- Job: the end of a prosthetic thumb, which presses objects against the index finger.
- Datum: its joint axis; X to the tip, Z out of the back, Y along the pin toward its head.
- It hinges on a tongue 6.6 mm wide and 6.6 mm in radius, under a beak sloping 16°. Swing 0 to 70°; the neighbour's underside is cut to 55°.
- It holds a 6 mm pin still. The pin enters from one side, reaches 6.8 mm past the mid-plane, and has a spring barb and a keyed head.
- The index meets it about 24 mm ahead of the axis, from below and 20° toward -Y. A rubber pad, 8 x 18 x 1.5 mm, goes there.
- A 0.7 mm closing cord comes from a lip at X -13.5, Z -8 and ends here in a knot 2.8 mm across. It can pull 110 N. A 1.5 mm opening elastic ends here too, from 5.6 mm above the axis.
- Knots must be reachable for repair. Sweat, water, drops. 100 a year.

The knots set the inside of this part. The cord enters through a mouth flared to 3 mm radius, runs up a 2.1 mm bore and passes a 1.5 mm throat into a 3.2 mm pocket open on the back. The knot bears on the ring round the throat: 110 N on 4.4 mm² is 25 MPa, which nylon 12 carries. The elastic's knot has its own oval pocket 13.5 mm from the axis. Both can be retied from outside.

The body is a round nose, about 9 mm in radius at its thickest and ending 31 mm from the axis, so the pad's middle lies where the index arrives. The pad's recess is rolled 20° to face it.

The root is a fork with a 7.2 mm gap and a blind 6.2 mm pin hole. Its underside is bevelled to 55°, which with the neighbour's bevel gives 70° of swing.

It is printed from powder on its side, which forms the slanting bore without supports. A drill then clears the throat.

CAD program (build123d, mm):

```python
"""Thumb tip."""

import functools
import math
from collections import namedtuple
from build123d import *

SIDE_PLAY = 0.3  # each side of a tongue
PIN_PLAY = 0.2  # a bore that holds its pin
BARB = 0.5  # a snap's catch
CATCH_PLAY = 0.2  # before and behind a catch
LEAD_IN = 0.3
TENDON_BORE = 2.1
LIP = 3  # radius of the lips that a tendon slides over
KNOT_THROAT, THROAT_LENGTH = 1.5, 2.5  # a figure-eight in the doubled line, 2.8 across, bears on the throat; it lies loose in its pocket, and a wire pushes it out
ELASTIC_BORE = 2
Hinge = namedtuple("Hinge", "over flex ear rim hub tongue reach pin head blind inlet outlet elastic waist", defaults=[0])
JOINT_PIN = (6, 7.7, 6.8)
MIDDLE = Hinge(6, 110, 5.5, 6.6, 4.7, 6.6, 8.2, *JOINT_PIN, (-9, -6.3), (9, -6.3), 5.6)
END = Hinge(0, 65, 4.5, 5.1, 3.6, 5.2, 6.4, 5, 6.7, 5.4, (-8, -4.9), (6.2, -4.3), 4.8, 1.1)
THUMB_END = MIDDLE._replace(over=0, flex=70, inlet=(-13.5, -8), outlet=(12.5, -8.2))
BEAK_SLOPE = 16
FORK_CORNER = 2.4
BARB_AT = 2.7
BARB_POCKET = 3  # width of the barb's pocket in the fork
RELEASE, RELEASE_FROM, RELEASE_TO = 1.3, 8, 3  # a groove in the fork, open to the palm side: a pointed 1.2 wire slid up it holds the square barb in
KEY, KEY_WIDTH, KEY_LENGTH = 1, 2, 1  # the key on a pin's head
ELASTIC_KNOT_AT, ELASTIC_KNOT = 5, (3, 1.9)
TENDON_KNOT_AT, TENDON_KNOT, KNOT_DEPTH = (17.7, 5.8), 3.2, 7  # x, z of the pocket's mouth
FINGER_FLARE, THUMB_FLARE = (25, 1), (40, 2.5)  # a tip's bell mouth: its turn
THUMB_KNOT_SHIFT = 8.5
THUMB_TIP = [(-7, 8.4), (2, 9), (12, 8.8), (20, 8.2), (26.5, 6.2), (31, 0)]
LINER = 3
Liner = namedtuple("Liner", "at tilt length radius panels thickness roll", defaults=[LINER, 0])  # panels from the middle outward: width at the rear, taper, the bend that follows
LINER_CORNER = 2
THUMB_PAD = Liner((23.6, 0, -7.7), (180, 21, 90), 8, 15, [(1, 0, 21), (2.5, 0, 0)], 1.5, -20)  # rolled to lie flat on the index's


def polar(radius, angle):
    return radius * math.cos(math.radians(angle)), radius * math.sin(math.radians(angle))


def spot(place, *point):
    return (place * Pos(*point)).position


def rod(a, b, diameter):
    a, b = Vector(a), Vector(b)
    return Solid.make_cylinder(diameter / 2, (b - a).length, Plane(a, z_dir=b - a))


def mitre(h):
    return 90 - h.flex / 2


def lip(centre, along=0):
    """The centre of one of a tendon's lips, at a joint that lies so far along the segment."""
    return Vector(along + centre[0], centre[1])


def seam(h, along, turn=0):
    (x, z), (dx, dz) = polar(h.ear, 90 + BEAK_SLOPE + turn), polar(along, BEAK_SLOPE + turn)
    return x + dx, z + dz


def pin_seat(h, up=1):
    """Blind bore with a lead-in and a keyway: the pin goes home only with its key there, and its barb is then in the pocket behind, where the release groove meets it"""
    r, floor, keyway = (h.pin + PIN_PLAY) / 2, -h.blind - CATCH_PLAY, h.head - KEY_LENGTH - CATCH_PLAY
    pocket = h.head - BARB_AT + CATCH_PLAY - h.tongue / 2
    with BuildPart() as seat:
        with BuildSketch():
            Polygon((0, floor), (r, floor), (r, h.head - LEAD_IN), (r + LEAD_IN, h.head + 0.2), (r + LEAD_IN, h.head + 3), (0, h.head + 3), align=None)
        revolve(axis=Axis.Y)
        with Locations((0, h.tongue / 2, 0)):
            Box(r + BARB + 0.2, pocket, BARB_POCKET, align=(Align.MIN, Align.MIN, Align.CENTER))
        with Locations((r - 0.1, h.tongue / 2, up * (RELEASE_TO - RELEASE_FROM) / 2)):
            Box(RELEASE, pocket, RELEASE_FROM + RELEASE_TO, align=(Align.MIN, Align.MIN, Align.CENTER))
        with Locations((0, keyway, 0)):
            Box(h.pin / 2 + KEY + CATCH_PLAY, h.head + 3 - keyway, KEY_WIDTH + 2 * CATCH_PLAY, align=(Align.MIN, Align.MIN, Align.CENTER))
    return seat.part


@functools.cache
def fork_cut(h):
    """Two round ears, the seat of the beak above them and the mitre below. A middle joint's lip stands forward between the ears."""
    with BuildPart() as cut:
        with BuildSketch():
            RectangleRounded(2 * h.reach, h.tongue + 2 * SIDE_PLAY, FORK_CORNER)
            Rectangle(h.reach, h.tongue + 2 * SIDE_PLAY, align=(Align.MAX, Align.CENTER))
        extrude(amount=15, both=True)
        if h is MIDDLE:
            with BuildSketch(Plane.XZ):
                with Locations(h.outlet):
                    Circle(LIP)
            extrude(amount=h.tongue, both=True, mode=Mode.SUBTRACT)
        with BuildSketch(Plane.XZ):
            Polygon((-22, -16), polar(24, -mitre(h)), (0, 0), seam(h, 0), seam(h, 24), (-22, 16), align=None)
            Circle(h.ear, mode=Mode.SUBTRACT)
        extrude(amount=12, both=True)
        add(pin_seat(h))
    return cut.part


def tip_way(h, shift):
    """The tendon's straight way through an end segment: where it passes over its lip, its knot, and the mouth of the knot's pocket."""
    centre, end, clear = lip(h.outlet), lip(TENDON_KNOT_AT, shift), LIP + TENDON_BORE / 2
    start = centre + ((end - centre).normalized() * clear).rotate(Axis.Z, math.degrees(math.acos(clear / (end - centre).length)))
    return [Vector(point.X, 0, point.Y) for point in (start, end - (end - start).normalized() * KNOT_DEPTH, end)]


def bell(diameter, radius, turn, past=1):
    """A bore's flared mouth, which opens from z = 0 downward and turns a line by so many degrees"""
    out, down = polar(radius, turn)
    with BuildPart() as mouth:
        with BuildSketch(Plane.XZ):
            with BuildLine():
                flare = CenterArc((diameter / 2 + radius, 0), radius, 180, turn)
                Polyline(flare @ 1, (diameter / 2 + radius - out, -down - past), (0, -down - past), (0, 0), flare @ 0)
            make_face()
        revolve(axis=Axis.Z)
    return mouth.part


def knot_bore(h, shift):
    """The tendon's bore, which funnels from a flared mouth into a throat under the knot's pocket"""
    start, knot, end = tip_way(h, shift)
    seat, r, throat = (knot - start).length, TENDON_BORE / 2, KNOT_THROAT / 2
    with BuildPart() as hole:
        with BuildSketch(Plane.XZ):
            Polygon((0, 0), (r, 0), (r, seat - THROAT_LENGTH - 1), (throat, seat - THROAT_LENGTH), (throat, seat), (TENDON_KNOT / 2, seat), (TENDON_KNOT / 2, seat + 2 * KNOT_DEPTH), (0, seat + 2 * KNOT_DEPTH), align=None)
        revolve(axis=Axis.Z)
        add(bell(TENDON_BORE, LIP, *(FINGER_FLARE if h is END else THUMB_FLARE)))
    return Plane(start, x_dir=(0, 1, 0), z_dir=end - start).location * hole.part


def pad_place(pad):
    return Rot(pad.roll, 0, 0) * Pos(pad.at) * Rot(*pad.tilt) * Pos(-pad.length / 2, 0, 0)


def pad_recess(pad, above=3):
    *middle, (last, _, _) = pad.panels
    room = pad._replace(length=pad.length + PIN_PLAY, radius=pad.radius + above, thickness=pad.thickness + above, panels=[*middle, (last + PIN_PLAY / 2, 0, 0)])
    return pad_place(room) * Pos(0, 0, above) * liner(room)


def panel_step(width, taper):
    """From one long edge of a liner's panel to the other."""
    return Rot(0, 0, -taper / 2) * Pos(0, width, 0) * Rot(0, 0, -taper / 2)


def liner_panel(length, width, taper, last):
    step = panel_step(width, taper)
    with BuildSketch() as panel:
        Polygon((0, 0), (length, 0), spot(step, length, 0, 0), spot(step, 0, 0, 0), align=None)
        if last:
            fillet(vertices().sort_by(Axis.Y)[-2:], LINER_CORNER)
    return panel.sketch


def liner(pattern):
    """Soft sheet, cut flat and curved to the face that it is stuck to"""
    edge, length, radius = Location(), pattern.length, pattern.radius
    with BuildPart() as foam:
        for width, taper, bend in pattern.panels:
            extrude(edge * liner_panel(length, width, taper, not bend), pattern.thickness, dir=Plane(edge).z_dir * -1)
            edge *= panel_step(width, taper)
            if bend:
                with BuildSketch(Plane(edge * Rot(90, 0, 0))):
                    Rectangle(length, pattern.thickness, align=(Align.MIN, Align.MAX))
                revolve(axis=Axis(spot(edge, 0, 0, -radius), -Plane(edge).x_dir), revolution_arc=bend)
                edge *= Pos(0, 0, -radius) * Rot(-bend, 0, 0) * Pos(0, 0, radius)
        mirror(about=Plane.XZ)
    return foam.part


outline = THUMB_TIP
h = THUMB_END
joint = fork_cut(THUMB_END)
shift = THUMB_KNOT_SHIFT
pad = THUMB_PAD

with BuildPart() as segment:
    with BuildSketch(Plane.XZ):
        with BuildLine():
            Spline(*outline, tangents=((1, 0.12), (0, -1)))
            Polyline(outline[-1], (outline[0][0], 0), outline[0])
        make_face()
    revolve(axis=Axis.X)
    add(joint, mode=Mode.SUBTRACT)
    with BuildSketch(Plane.XY.offset(h.elastic - 1.5)):
        with Locations((ELASTIC_KNOT_AT + shift, 0)):
            Ellipse(*ELASTIC_KNOT)
    extrude(amount=8, mode=Mode.SUBTRACT)
    add(rod((0.5, 0, h.elastic), (ELASTIC_KNOT_AT + shift, 0, h.elastic), ELASTIC_BORE), mode=Mode.SUBTRACT)
    add(knot_bore(h, shift), mode=Mode.SUBTRACT)
    add(pad_recess(pad), mode=Mode.SUBTRACT)

result = segment.part
```
